- Braces the face that carries the circuit breaker in a wall-hung mains cabinet.
- Measured in mm from the centreline (x = 0), the wall and the cabinet's underside.
- Front neighbour: the back of an upright steel tongue, 76.8 from the wall, ending at height 76. Two M4 rail screws come through it from the front at x 0, heights 49 and 67. They must tighten from the front alone.
- Rear neighbour: the steel back plate, its face 13.5 from the wall. Its air slots leave a strip 39 wide free about the centreline.
- Above: plastic feet begin at height 78.
- Load: a finger pushes the breaker's lever sideways, 159 from the wall, with an estimated 15 N.
- The cabinet's floor, with the tongue, is fitted after this part.
- Dry cupboard, 40 °C. 3,000 a year.

The lever's push acts 81 in front of the tongue, so it twists the tongue with 15 x 0.081 = 1.2 N·m. The tongue alone would take that in its folds. This stay ties its upper end to the back plate.

It is a U of 1.2 mm DC01, 63.3 over its legs, which is the distance between the two faces. The web lies level, so its full 30 mm width resists the sideways push. That width also leaves 4.5 to the air slots on each side, and the web's top, at height 76, stays 2 below the plastic feet.

The U is open below. Until the floor is fitted, a welding electrode can reach the rear leg from there.

The front leg is 34 long, because the lower screw sits 27 below the top and needs a nut round it. Its two 5.4 holes take press-in M4 nuts, so the screws need no spanner.

A laser-cut strip with two bends needs no tool of its own.

The part in OpenSCAD (millimetres):

```openscad
// Rail stay. z = 0 is its top, at height 76 in the cabinet; y = 0 is its rear face, on the back plate, and the front is toward -y.
// BREAKER_Z and UPSTAND_Z are measured from a level 4 below the cabinet's underside.

$fn = 96;

PLATE_T = 1.2;
BACK_DEPTH = 13.5;
UPSTAND_DEPTH = 78;
UPSTAND_Z = 80;
STAY_W = 30;
STAY_LEGS = [18, 34];
BREAKER_Z = 62;
RAIL_SCREWS = [-9, 9];
CLINCH_SHANK = 5.4;

reach = UPSTAND_DEPTH - PLATE_T - BACK_DEPTH;
bend_r = 2 * PLATE_T;  // outside radius; the inside radius is PLATE_T
eps = 0.01;

// The area under the stay's top, with round upper corners; inset draws in its top and sides, and moves its lower edge down.
module bent_outline(inset = 0) {
    hull() {
        for (y = [-reach + bend_r, -bend_r])
            translate([y, -bend_r]) circle(r = bend_r - inset);
        translate([-reach + inset, -STAY_LEGS[1] - inset])
            square([reach - 2 * inset, PLATE_T]);
    }
}

// Bent sheet, seen from the side: y to the right, z up.
module sheet_section() {
    difference() {
        bent_outline();
        bent_outline(PLATE_T);
        // the leg at y = 0 is the shorter one
        translate([-reach / 2, -STAY_LEGS[1] - eps])
            square([reach / 2 + eps, STAY_LEGS[1] - STAY_LEGS[0] + eps]);
    }
}

module stay() {
    difference() {
        rotate([90, 0, 90])
            linear_extrude(height = STAY_W, center = true)
                sheet_section();
        for (z = RAIL_SCREWS)
            translate([0, -reach, BREAKER_Z - UPSTAND_Z + z])
                rotate([90, 0, 0])
                    cylinder(d = CLINCH_SHANK, h = 4, center = true);
    }
}

stay();
```
